This part is the outer frame of a hand-held sign, and the sign's other metal pieces are welded to it. Measured up from the lower ends of its two legs, five cross rails, 9 mm deep and 22 mm high, sit at 79, 311, 543, 775 and 1,007 mm, with 700 mm clear between the legs. A name plate 261 mm high stands 9 mm deep in the top rail and reaches the underside of the frame's top. Its upper corners are cut off by 165 mm at 45 degrees, and a 25 mm strap must pass round the frame beside each cut. A side handle of 17.5 x 1.5 mm aluminium tube meets the right leg at 45 degrees, at 268 and 1,068 mm. Wind twists the leg with 10.8 N·m at each of these joints. The welded frame is dipped in acid baths, so the handle's bore must drain and vent through the leg. A plastic plug for bores of 14 to 16 mm, with a 3 mm head, is then pressed into each leg's lower end. It is used outdoors; 1,000 are needed a year.

One tube bent four times gives both legs and the top without a joint at the corners. I use the handle's tube, 17.5 x 1.5 mm in 6063-T6, so that like metal is welded to like. A twist of 10.8 N·m on its 554 mm³ is 19 MPa in shear, against about 37 MPa for the welded alloy.

The corners are cut off by 120 mm at 45 degrees. The slanted tube then runs parallel to the plate's cut corner, 35 mm away, which leaves room for the strap and for fingers. All four bends have a 60 mm radius, 3.4 times the tube's diameter, so one bending tool serves. The slants keep 120 mm of straight between bends for the tool to clamp.

Two 6 mm holes go into the right leg at the lowest and highest points of the handle's bore, where liquid and air would otherwise be trapped. The hoop is anodised after welding.

The part in OpenSCAD (millimetres):

```openscad
// Hoop. The legs' lower ends lie at z = 18, not at 0.

$fn = 96;

BOARD_H = 1290;
CLEAR_W = 700; // between the legs
TUBE_D = 25.4 * 11 / 16;
TUBE_WALL = 1.5;
BEND_R = 60;
BEND_ANGLE = 45;
SHOULDER = 120; // the hoop's corners are cut off by this much
FOOT_Z = 15; // underside of the plugs' heads
HANDLE_L = 800;
HANDLE_Z = 686;
VENT_D = 6; // at the lowest and highest point of the handle's bore: it drains and vents through the leg
PLUG_HEAD = 3;
TUBE_R = TUBE_D / 2;
LEG_X = CLEAR_W / 2 + TUBE_R;
LEG_Z = FOOT_Z + PLUG_HEAD;
TOP_Z = FOOT_Z + BOARD_H - TUBE_R;
HANDLE_BORE_END = HANDLE_L / 2 - TUBE_R / tan(BEND_ANGLE) + (TUBE_R - TUBE_WALL) / sin(BEND_ANGLE); // on the leg
VENT_ZS = [for (side = [-1, 1]) HANDLE_Z + side * (HANDLE_BORE_END - VENT_D / 2)];

BEND_CUT = BEND_R * tan(BEND_ANGLE / 2); // from a corner of the line to the start of its bend
LEG_END_Z = TOP_Z - SHOULDER - BEND_CUT;
SLANT_L = SHOULDER / sin(BEND_ANGLE) - 2 * BEND_CUT;
TOP_X = LEG_X - SHOULDER - BEND_CUT;
EPS = 0.01;

module bend(r) {
    rotate([90, 0, 0])
        rotate_extrude(angle = BEND_ANGLE, $fn = 192)
            translate([BEND_R, 0])
                circle(r, $fn = 96);
}

// leg, shoulder and their bends, on the +x side
module side_rod(r, extra) {
    translate([LEG_X, 0, LEG_Z - extra])
        cylinder(r = r, h = LEG_END_Z - LEG_Z + extra + EPS);

    translate([LEG_X - BEND_R, 0, LEG_END_Z])
        bend(r);

    translate([LEG_X, 0, TOP_Z - SHOULDER])
        rotate([0, -BEND_ANGLE, 0])
            translate([0, 0, BEND_CUT - EPS])
                cylinder(r = r, h = SLANT_L + 2 * EPS);

    translate([TOP_X, 0, TOP_Z - BEND_R])
        rotate([0, -BEND_ANGLE, 0])
            bend(r);
}

// round bar along the hoop's line, its lower ends longer by extra
module rod(r, extra = 0) {
    side_rod(r, extra);
    mirror([1, 0, 0])
        side_rod(r, extra);

    translate([TOP_X + EPS, 0, TOP_Z])
        rotate([0, -90, 0])
            cylinder(r = r, h = 2 * (TOP_X + EPS));
}

module vents() {
    for (z = VENT_ZS)
        translate([LEG_X, 0, z])
            rotate([0, 90, 0])
                cylinder(d = VENT_D, h = TUBE_D);
}

module hoop() {
    difference() {
        rod(TUBE_R);
        rod(TUBE_R - TUBE_WALL, extra = 1);
        vents();
    }
}

hoop();
```
